A video processor in a racing drone gives off 6 W and needs a heat sink. Air is drawn upward past it by a fan above.

Datum: the upright circuit board's front face, centre line and lower pair of holes.
- Holes: 14.3 mm each side, the upper pair 39.5 mm higher. Long 2 mm screws pass from a carrier in front, through your part and the board.
- The carrier's bosses end 5.6 mm ahead of the board, its plate 11.6 mm ahead.
- Processor: 14 x 14 mm, 1.2 mm tall, centred 18 mm up. Its 1 mm thermal pad wants squeezing to 0.75 mm.
- Other parts and cables stand up to 3.3 mm off the board. Leads leave over its top and bottom edges, within 11 mm of the centre.
- Two plugs must go in from the front, 10.4 to 19 mm out on each side, 11.6 to 24.4 mm up.

Side walls stand 19.75 mm out. Up to 40 °C outdoors; 150,000 a year.

Fins, pedestal and posts in one piece suit a die casting in A380 at this volume. The plate is 1.5 mm thick and stands 3.5 mm off the board, just clear of the parts and cables.

A 14 mm square pedestal reaches back to 1.95 mm from the board, which leaves the pad 0.75 mm. Across the pad, 6 W costs 6 x 0.00075/(5 x 0.000196) = 4.6 K, for a pad of 5 W/mK.

Nine upright fins follow the air. They are 4.3 mm high, 1.6 mm thick at the root and set at a pitch of 3.6 mm, and taper 2.5° a side so that they leave the die. Their tips stay 2.3 mm short of the carrier.

Four hollow posts rest on the board and meet the carrier's bosses, so the screws clamp solid metal. A notch in each side lets the plugs in, at the cost of the middle of four fins. The top and bottom edges are cut back between the posts for the leads.

The part in CadQuery (millimetres):

```python
"""Cooling plate.

x runs from the centre line to the drone's left, -y to the front and z up.
The board's front face lies at y = -22.2, its lower pair of holes at z = 58.8.
"""

import math
import cadquery as cq

BOARD_SCREWS = [(14.3, 58.8), (14.3, 98.3)]  # x, z
PAD_GAP = 0.75  # the thermal pad is squeezed by a quarter
PLUG_WINDOW = (10.4, 19, 70.4, 83.2)  # x and z of the ways through carrier and cooling plate for the two plugs
MAIN_Z = (52.3, 101.3)
MAIN_Y = -21
MAIN_T = 1.2
COOLER_Y, COOLER_FIN_Y, SOC, SOC_T = (-27.2, -25.7), -31.5, 14, 1.2


def rect(width, height, r):
    """A centred rectangle with rounded corners."""
    return cq.Sketch().rect(width, height).vertices().fillet(r).reset()


def both(spots):
    """The spots and their mirror images on the right side."""
    return [(side * x, z) for x, z in spots for side in (1, -1)]


def peg(u, v, h0, h1, d, draft):
    """A round boss or hole along y, of diameter d at h1 and wider at h0 by the draft angle."""
    length = abs(h1 - h0)
    grow = length * math.tan(math.radians(draft))
    return cq.Workplane(
        obj=cq.Solid.makeCone(d / 2 + grow, d / 2, length, cq.Vector(u, h0, v), cq.Vector(0, h1 - h0, 0))
    )


MAIN_MIDDLE = sum(MAIN_Z) / 2

(face, back), board_face = COOLER_Y, MAIN_Y - MAIN_T
(x, low), (_, high) = BOARD_SCREWS

profile = (
    cq.Sketch()
    .polygon([
        (-x - 2.8, low - 2.8), (2.8 - x, low - 2.8), (2.8 - x, low + 3), (x - 2.8, low + 3),
        (x - 2.8, low - 2.8), (x + 2.8, low - 2.8), (x + 2.8, high + 2.8),
        (x - 2.8, high + 2.8), (x - 2.8, high - 3), (2.8 - x, high - 3), (2.8 - x, high + 2.8), (-x - 2.8, high + 2.8),
        (-x - 2.8, low - 2.8),
    ])
    .vertices("not(<Y or >Y)").fillet(2)
    .reset()
    .vertices("<Y or >Y").fillet(2.7)
    .reset()
)
plate = cq.Workplane("XZ", origin=(0, back, 0)).placeSketch(profile).extrude(back - face, taper=2)

pad = (
    cq.Workplane("ZX", origin=(0, back, MAIN_MIDDLE))
    .placeSketch(rect(SOC, SOC, 1.5))
    .extrude(board_face - SOC_T - PAD_GAP - back, taper=3)
)
fins = (
    cq.Workplane("XZ", origin=(0, face, (low + high) / 2))
    .pushPoints([((k - 4) * 3.6, 0) for k in range(9)])
    .placeSketch(rect(1.6, high - low - 9.2, 0.75))
    .extrude(face - COOLER_FIN_Y, taper=2.5)
)
plate = plate.union(pad).union(fins)

inner, outer = PLUG_WINDOW[0] - 0.6, 22
bottom, top = PLUG_WINDOW[2:]
windows = (
    cq.Workplane("XZ", origin=(0, back, 0))
    .pushPoints(both([((inner + outer) / 2, (bottom + top) / 2)]))
    .placeSketch(rect(outer - inner, top - bottom, 1))
    .extrude(back - COOLER_FIN_Y + 1, taper=-2)
)
plate = plate.cut(windows)

for u, v in both(BOARD_SCREWS):
    plate = (
        plate.union(peg(u, v, back, board_face, 4.6, 3))
        .union(peg(u, v, face, face - 0.6, 5, 3))
        .cut(peg(u, v, face - 0.61, board_face + 0.1, 2.4, 2.5))
    )

result = plate
```
